A mower's console stands up through an oval opening in its floating shell. This trim closes most of the gap between them. Datum: the ground under the rear axle's middle; x forward, z up, millimetres.

1. The opening is a smooth oval through (305, 0), (299, ±52), (281, ±96), (247, ±123), (190, ±134), (110, ±134), (20, ±128), (-36, ±121), (-72, ±100), (-88, ±55), (-92, 0). The cover's face there is at about z 212 in front, 225 at x 190, 242 at x 20 and 248 behind.
2. A deck 7.5 under that face, and up to about 14 under it at the sides, reaches 15 in from the opening. It has screw seats at about (290, ±66, 200), (194, ±128, 211), (65, ±126, 225) and (-82, ±57, 233), drilled for 2.9 mm screws from below.
3. The console spans x -47 to 241 and y ±55, with corners rounded 47 in front and 23 behind; its lid overhangs the sides to y ±57. The shell moves 5 each way and must not touch it.
4. Hands reach in for the controls.
5. Sun and rain; 30,000 a year.

The shell moves and the console doesn't, so the trim belongs to the shell and leaves a gap all round. It is one ring, moulded in ASA for the sun.

Its section has three parts. A border 12 mm wide continues the cover's face, 0.5 mm inside the oval. A dish then falls 17 mm towards the console and gives fingers room. A lip goes 18 mm further down and hides the chassis. The ring's inner edge comes closest at the console's rear corners, where nearly 6 mm remain, a little more than the shell's movement. At the sides, where hands reach in, the gap to the lid is about 31 mm.

Walls are about 2.4 mm at both lips and 3 mm between. Eight bosses, 6 mm across, hang from the border down to the deck's seats. Screws enter them from below, so none shows.

CAD program (FreeCAD, mm):

```python
"""Console surround."""

import math
import FreeCAD as App
import Part
from FreeCAD import Vector

WALL = 3
DOME = [(-140, 140, 241, 227, 2.6, 150), (-90, 143, 248, 229, 2.6, 152), (-36, 149, 250, 228, 2.6, 157), (10, 153, 250, 225, 2.6, 162),
        (57, 157, 248, 219, 2.7, 167), (116, 161, 244, 206, 2.9, 172), (178, 168, 238, 182, 3.1, 182), (222, 174, 232, 155, 3.2, 187),
        (256, 182, 225, 125, 3.1, 189), (292, 190, 216, 100, 2.9, 193), (326, 185, 205, 100, 2.8, 188), (356, 174, 193, 100, 2.8, 177),
        (380, 160, 181, 100, 2.8, 163), (400, 143, 170, 100, 2.8, 146), (430, 112, 153, 100, 2.8, 115)]
WELL = [(305, 0), (299, 52), (281, 96), (247, 123), (190, 134), (110, 134), (20, 128), (-36, 121), (-72, 100), (-88, 55), (-92, 0)]  # x, y: the top cover's opening
WELL_FOOT = [(268, 0), (263, 36), (247, 68), (220, 84), (175, 88), (105, 88), (25, 87), (-18, 84), (-43, 70), (-52, 38), (-54, 0)]  # the surround's opening
BORDER, DISH_DEPTH, DISH_LIP = 12, 17, 18  # the surround's flat border, its dish and the lip below that
SURROUND_SCREWS = [1.35, 3.9, 5.5, 8.9]  # places along the well, counted in its points
SMALL_PILOT = 2.3


def hermite(a, b, p, q, h, t):
    """The cubic from a to b with end slopes p and q over a span h, at the fraction t of it."""
    return a * ((1 + 2 * t) * (1 - t) ** 2) + p * (t * (1 - t) ** 2 * h) + b * (t * t * (3 - 2 * t)) + q * (t * t * (t - 1) * h)


def eased(table, x):
    """The row of a table at x, on curves that pass through its rows and never overshoot them."""
    k = min(max(sum(row[0] <= x for row in table) - 1, 0), len(table) - 2)
    rate = lambda i: [(v - u) / (table[i + 1][0] - table[i][0]) for u, v in zip(table[i], table[i + 1])]
    slope = lambda i: [2 * p * q / (p + q) if p * q > 0 else 0 for p, q in zip(rate(max(i - 1, 0)), rate(min(i, len(table) - 2)))]
    h = table[k + 1][0] - table[k][0]
    t = (x - table[k][0]) / h
    return [hermite(a, b, p, q, h, t) for a, b, p, q in zip(table[k], table[k + 1], slope(k), slope(k + 1))][1:]


def steps(a, b, count):
    return [a + (b - a) * k / (count - 1) for k in range(count)]


def outline(points, radii):
    """A closed polygon through points, its corners rounded to radii."""
    ends = []
    for a, b, c, radius in zip(points[-1:] + points[:-1], points, points[1:] + points[:1], radii):
        if not radius:
            ends.append((b, b, b))
            continue
        back, ahead = (a - b).normalize(), (c - b).normalize()
        half = back.getAngle(ahead) / 2
        reach = radius / math.tan(half)
        middle = (back + ahead).normalize() * (radius / math.sin(half) - radius)
        ends.append((b + back * reach, b + middle, b + ahead * reach))
    edges = []
    for arc, following in zip(ends, ends[1:] + ends[:1]):
        if (arc[0] - arc[2]).Length > 1e-6:
            edges.append(Part.Arc(*arc).toShape())
        edges.append(Part.LineSegment(arc[2], following[0]).toShape())
    return Part.Wire(edges)


def peg(at, d, root, tip, draft=1.0):
    """A round boss or core pin, d across at the level root."""
    base = Vector(at[0], at[1], root)
    if not draft:
        return Part.makeCylinder(d / 2, tip - root, base)
    end = d / 2 - (tip - root) * math.tan(math.radians(draft))
    return Part.makeCone(d / 2, end, tip - root, base)


def oval_point(half, u):
    """The place at point number u, which may lie between two points, on the left half of a smooth, symmetric outline."""
    points = [Vector(x, y, 0) for x, y in half]
    run = [0]
    for a, b in zip(points, points[1:]):
        run.append(run[-1] + (b - a).Length)
    # slopes of the cubic spline, square to the centre line at both ends
    slopes = [Vector(0, 1, 0)] + [Vector(0, 0, 0)] * (len(points) - 2) + [Vector(0, -1, 0)]
    for _ in range(60):
        for i in range(1, len(points) - 1):
            g, h = run[i] - run[i - 1], run[i + 1] - run[i]
            pull = (points[i] - points[i - 1]) * (3 * h / g) + (points[i + 1] - points[i]) * (3 * g / h)
            slopes[i] = (pull - slopes[i - 1] * h - slopes[i + 1] * g) * (0.5 / (g + h))
    k = min(int(u), len(points) - 2)
    h = run[k + 1] - run[k]
    t = (eased(list(enumerate(run)), u)[0] - run[k]) / h
    return hermite(points[k], points[k + 1], slopes[k], slopes[k + 1], h, t)


def dome_z(x, y):
    """The height of the top cover's face."""
    half, crown, mid, n, _ = eased(DOME, x)
    return mid + (crown - mid) * (1 - abs(y / half) ** n) ** (1 / n)


def pairs(places):
    """Each place on the left, and its twin on the right."""
    return [(p[0], side * p[1], *p[2:]) for p in places for side in (1, -1)]


def well_spoke(u):
    """The well's point number u, the level direction across the surround there, and the surround's width."""
    outer, inner = (oval_point(half, u) for half in (WELL, WELL_FOOT))
    return outer, (inner - outer).normalize(), (inner - outer).Length


def surround_screws():
    spots = []
    for u in SURROUND_SCREWS:
        outer, inward, _ = well_spoke(u)
        spots.append(outer + inward * 5.5)
    return pairs([(round(p.x), round(p.y), round(dome_z(p.x, p.y)) - 15) for p in spots])


def surround_ring(profile):
    """A ring round the well, lofted through profile(width, height of the edge, height of the border's inner side)."""
    sections = []
    for u in steps(0, len(WELL) - 1, 41):
        outer, inward, width = well_spoke(u)
        rim = outer + inward * BORDER
        corners = profile(width, dome_z(outer.x, outer.y), dome_z(rim.x, rim.y))
        points = [outer + inward * across + Vector(0, 0, z) for across, z, _ in corners]
        sections.append(outline(points, [corner[2] for corner in corners]))
    left = Part.makeLoft(sections, True, False, False, 8)
    return left.fuse(left.mirror(Vector(0, 0, 0), Vector(0, 1, 0)))


def surround_face(width, edge, border):
    foot = border - DISH_DEPTH
    return [(0.5, edge - 4.2, 0), (0.8, edge, 1), (BORDER, border, 4), (width - 1.2, foot, 3), (width, foot - DISH_LIP, 0)]


def surround_back(width, edge, border):
    foot = border - DISH_DEPTH
    return [(width - 2.4, foot - DISH_LIP, 0), (width - 3.9, foot - 2, 1), (BORDER - 0.7, border - WALL, 2), (3.1, edge - 2.7, 0), (2.9, edge - 4.2, 0)]


def surround_bosses():
    bosses = []
    for x, y, z in surround_screws():
        boss = peg((x, y), 6, z, dome_z(x, y) - 2, -1)
        bosses.append(boss.cut(peg((x, y), SMALL_PILOT, z, z + 11, 0)))
    return bosses


surround = surround_ring(lambda *sizes: surround_face(*sizes) + surround_back(*sizes))
surround = surround.fuse(surround_bosses()).removeSplitter()

result = surround
Part.show(result)
```
